- Purpose: hold a toothed belt in a grooved jaw, so that the belt can pull a sliding carriage.
- Jaw: 24 long, 10.5 high, 7 thick. Datum: middle of its top edge, on its front land.
- Belt: 6 wide, lying 4 to 10 below the top edge. Its back stands 0.13 proud of the land.
- Two M2.5 x 10 screws come through the jaw from behind, at ±6 along it and 2.3 below the top edge.
- A guide rod passes 5.4 in front of the land; the carriage's underside is level with the top edge.
- Pull: at most 9.4 N, when the motor stalls.
- Dry, indoors. 1,500 a year.

The screws arrive from behind and the rod leaves little space in front, so the plate itself must be the nut. Stainless 304, 3 mm thick, gives each M2.5 screw over six turns of thread. The 10 mm screws end flush after 7 mm of jaw, and 2.4 mm stays free to the rod.

The outline is 24 x 10.4: the jaw's length, and 0.1 short of the top edge so that it cannot touch the carriage. It covers the belt's full width. As the plate closes on the land it squeezes the belt by 0.13 mm into the grooves, and the teeth carry the pull.

It is cut by laser, then drilled and tapped in a jig. The corners have a 1 mm radius.

The model, in FreeCAD:

```python
"""Belt plate. Squeezes the belt into the grooves.

Drawn lying flat: y points up in use, with y = 0 at the jaw's top edge; z = 0 is the face on the land.
"""

import FreeCAD as App
import Part
from FreeCAD import Vector

CLAMP_L = 24
CLAMP_H = 10.5
CLAMP_PLATE_T = 3
CLAMP_SCREWS = [(x, -2.3) for x in (-6, 6)]


def slab(bounds, z0, z1, radius=0):
    """A rectangle extruded from z0 to z1."""
    x0, x1, y0, y1 = bounds
    box = Part.makeBox(x1 - x0, y1 - y0, z1 - z0, Vector(x0, y0, z0))
    if not radius:
        return box
    corners = [e for e in box.Edges if e.BoundBox.ZLength > (z1 - z0) / 2]
    return box.makeFillet(radius, corners)


def holes(shape, d, z0, z1, at=((0, 0),)):
    return shape.cut([Part.makeCylinder(d / 2, z1 - z0, Vector(x, y, z0)) for x, y in at])


plate = slab((-CLAMP_L / 2, CLAMP_L / 2, -CLAMP_H, -0.1), 0, CLAMP_PLATE_T, 1)
plate = holes(plate, 2.5, 0, CLAMP_PLATE_T, CLAMP_SCREWS)

result = plate
Part.show(result)
```
